The cabinet doors of a mobile robot should open to exactly 90° and stay where they are left. Each needs a guide that moves with the door and runs along a fixed screw. Sixty a year.

Looking down, put the datum on the door's pivot, with x from the door toward its hinge post and y into the cabinet. The door's aluminium sheet has its inner face at y = -7.5 and extends 404 mm toward -x. The fixed screw has a 6 mm shoulder, 45 mm from the pivot, at 153° from x with the door shut. A 16 mm rubber washer on it rubs on the guide. The hinge post begins at x = 19.5 and reaches to y = 24.

Someone may push the open door's edge with 50 N.

A screw that stays 45 mm from the pivot traces an arc in the door, so the guide is a curved slot of that radius. It is laser-cut from 3 mm 5052, the same alloy family as the door, and welded to the inside of its sheet along a 76 mm foot.

The slot is 6.4 mm wide. Its end is placed so that the shoulder touches it after exactly 90°. At the shut end it runs 3° further, so the door closes on its frame and not on the screw.

The band reaches at least 9 mm to either side of the slot's middle, enough for the whole 16 mm washer. Its tip passes 6 mm behind the hinge post.

Fifty newtons at 404 mm make 20 N m, or 450 N at the screw. The slot parts the band into two strips, joined only at their ends. In a band of 18 mm both would be 5.8 mm wide, and each would bend for itself under half of the 450 N. The lever grows along the slot from 0 to 47 mm, and is 17 on average; held at both ends, such a strip bends at the slot's other end with up to 225 × (47 - 17) / 16.8 = 400 N/mm². The alloy yields at about 190, so that stop would be up to twice too weak, and would bend.

The inner strip is therefore 30 mm wide. It reaches inward to 12 mm from the pivot, which leaves the pivot's screw free, and clears the hinge post by about 5 mm. Even alone it bends at the slot's shut end with 450 × 47 / 444 = 48 N/mm², or about 78 at its curved inner edge. That edge lies beside the weld, which softens the alloy until it yields at about 90. The foot is as long as the strip allows, to spread the pull along the door's thin sheet. The narrowest place is now at the tip, far from the weld: there 6 mm of metal lead the pull round the slot's end into the strip, with about 170 N/mm², or up to about 250 at the slot's curved edge. That edge may yield a little, but the 6 mm as a whole give way only at nearly twice the load: they bear 3 × 6² / 4 × 190 = 5100 N mm, and the pull bends them with 450 × 6.1 = 2700. This stop is still to be tested.

The model, in build123d:

```python
"""Door stay. From the door's pivot. The end of its slot stops the door, and a friction washer holds it."""

import math
from build123d import *

SKIN = 1.5
PIVOT = (198, 9)
DOOR_SWING = 90
STAY_R = 45
STAY_W = 16
STAY_T = 3
STAY_ANGLE = 153
STAY_PIN = 6
STAY_IN = 12  # how near the pivot the inner strip reaches, which bears the load of the stop
SUB = Mode.SUBTRACT


def outline(corners):
    """A face from its corners, (u, v) or (u, v, radius)."""
    points, path = [Vector(c[0], c[1]) for c in corners], []
    for k, corner in enumerate(corners):
        here, radius = points[k], corner[2] if len(corner) > 2 else 0
        back, on = (points[k - 1] - here).normalized(), (points[(k + 1) % len(points)] - here).normalized()
        half = math.radians(back.get_angle(on)) / 2
        reach = radius / math.tan(half)
        path.append((here + back * reach, here + (back + on).normalized() * (radius / math.sin(half) - radius), here + on * reach) if radius else (here,))
    edges = []
    for bend, following in zip(path, path[1:] + path[:1]):
        edges += [Edge.make_three_point_arc(*bend)] if len(bend) == 3 else []
        edges += [Edge.make_line(bend[-1], following[0])] if (bend[-1] - following[0]).length > 1e-6 else []
    return Face(Wire(edges))


def oblong(u0, u1, v0, v1, radius=0):
    return outline([(u0, v0, radius), (u1, v0, radius), (u1, v1, radius), (u0, v1, radius)])


end, skin, slot = STAY_ANGLE - DOOR_SWING, SKIN - PIVOT[1], STAY_PIN + 0.4
first = end + math.degrees(0.2 / STAY_R)
arc = Edge.make_circle(STAY_R, start_angle=end - 3, end_angle=178)
with BuildPart() as part:
    with BuildSketch():
        SlotArc(arc, STAY_W + 2)
        add(Face(Wire([arc, Edge.make_line(arc @ 1, (0, 0)), Edge.make_line((0, 0), arc @ 0)])))  # the inner strip, as a sector from the pivot
        add(outline([(-STAY_R - 40, skin), (-STAY_IN / 2, skin), (-STAY_IN / 2, 5), (-STAY_R - 6, 16), (-STAY_R - 40, skin + 6, 3)]))
        add(oblong(-2 * STAY_R, 0, skin - 10, skin), mode=SUB)
        Circle(STAY_IN, mode=SUB)  # keeps the pivot's screw free
        SlotArc(Edge.make_circle(STAY_R, start_angle=first, end_angle=STAY_ANGLE + 3), slot, mode=SUB)
    extrude(amount=STAY_T)

result = part.part
```
